One side of a caster fork on a field robot: it links the wheel's axle to a level plate ahead of and above the wheel. The datum is the axle's centre on the wheel's middle plane. The axle's end face is 58 mm to the right, 20 across, with an M10 thread. The plate's underside is 167 above the axle; it runs from 162 to 228 forward and reaches only 39 to each side of the middle plane. The tyre has a radius of 195 and is 100 wide. With bumps, this side carries 180 N upward at the axle. Stones and crop stalks strike it, in mud and rain. Each year takes 40.

The axle end lies 58 mm out and the plate's edge only 39, so the arm has to step inward on its way up. I cut it from 6.35 mm S235, crank it once on the press brake and weld its top edge under the plate.

The lower part stays flat beside the tyre. It grows from an eye of 21 mm radius, with an 11 mm hole for the screw, to 81 mm wide at 110 above the axle. There it bends 30° inward. The tyre is already narrowing at that height, so the arm passes its shoulder freely and arrives about 28 mm from the middle plane, well under the plate.

Its top edge is 56 mm long, for the weld. The 180 N asks little of this section; the thickness is there for the stones.

CAD program (build123d, mm):

```python
"""Right fork arm. Drawn for the right side, about the axle: x forward, y up, its inner face on z = 0. Toward the crown it is cranked inward."""

from math import acos, atan2, cos, degrees, hypot, radians, sin
from build123d import *

THICK_PLATE = 6.35
HEAVY_PLATE = 7.94
CLEAR = {3: 3.4, 4: 4.5, 5: 5.5, 6: 6.6, 8: 9, 10: 11}  # ISO 273 medium
CASTER_R = 195
TRAIL = 265
CROWN_TOP = 370
CROWN_Y = (-98, -42)
FORK_EYE = 21
FORK_WAIST = [(114, 110), (195, 110)]
FORK_CRANK = 30
FORK_BEND_R = 8
FORK_KNEE = 36
UP, DOWN, RIGHT, LEFT, FORE, AFT = (Vector(v) for v in ((0, 0, 1), (0, 0, -1), (1, 0, 0), (-1, 0, 0), (0, 1, 0), (0, -1, 0)))


def outline(points, plane=Plane.XY, radius=0):
    with BuildSketch(plane) as sketch:
        area = sum(a[0] * b[1] - b[0] * a[1] for a, b in zip(points, [*points[1:], points[0]]))
        Polygon(*(points if area > 0 else points[::-1]), align=None)
        if radius:
            fillet(sketch.vertices(), radius)
    return sketch.sketch


hand = 1

(rear, height), (fore, _) = FORK_WAIST
touch = [Vector(FORK_EYE, 0).rotate(Axis.Z, degrees(atan2(y, x) + way * acos(FORK_EYE / hypot(x, y)))) for (x, y), way in zip(FORK_WAIST, (1, -1))]
crank, angle = Axis((0, height, -FORK_BEND_R), LEFT), radians(FORK_CRANK)
rise = (CROWN_TOP - HEAVY_PLATE - CASTER_R - height - (FORK_BEND_R + THICK_PLATE) * sin(angle)) / cos(angle)
back, front = (TRAIL + y for y in CROWN_Y)
upper = Plane(Pos(crank.position) * Rot(-FORK_CRANK, 0, 0) * Pos(0, 0, FORK_BEND_R))
with BuildPart() as arm:
    with BuildSketch():
        with BuildLine():
            Polyline(touch[1], FORK_WAIST[1], FORK_WAIST[0], touch[0])
            ThreePointArc(touch[0], (-FORK_EYE, 0), touch[1])
        make_face()
        Circle(CLEAR[10] / 2, mode=Mode.SUBTRACT)
    extrude(amount=THICK_PLATE, dir=UP)
    revolve(arm.faces().sort_by(Axis.Y)[-1], crank, FORK_CRANK)
    extrude(outline([(rear, 0), (fore, 0), (front, rise - FORK_KNEE), (front, rise), (back, rise)], upper), THICK_PLATE)

result = arm.part if hand > 0 else mirror(arm.part, Plane.XY)
```
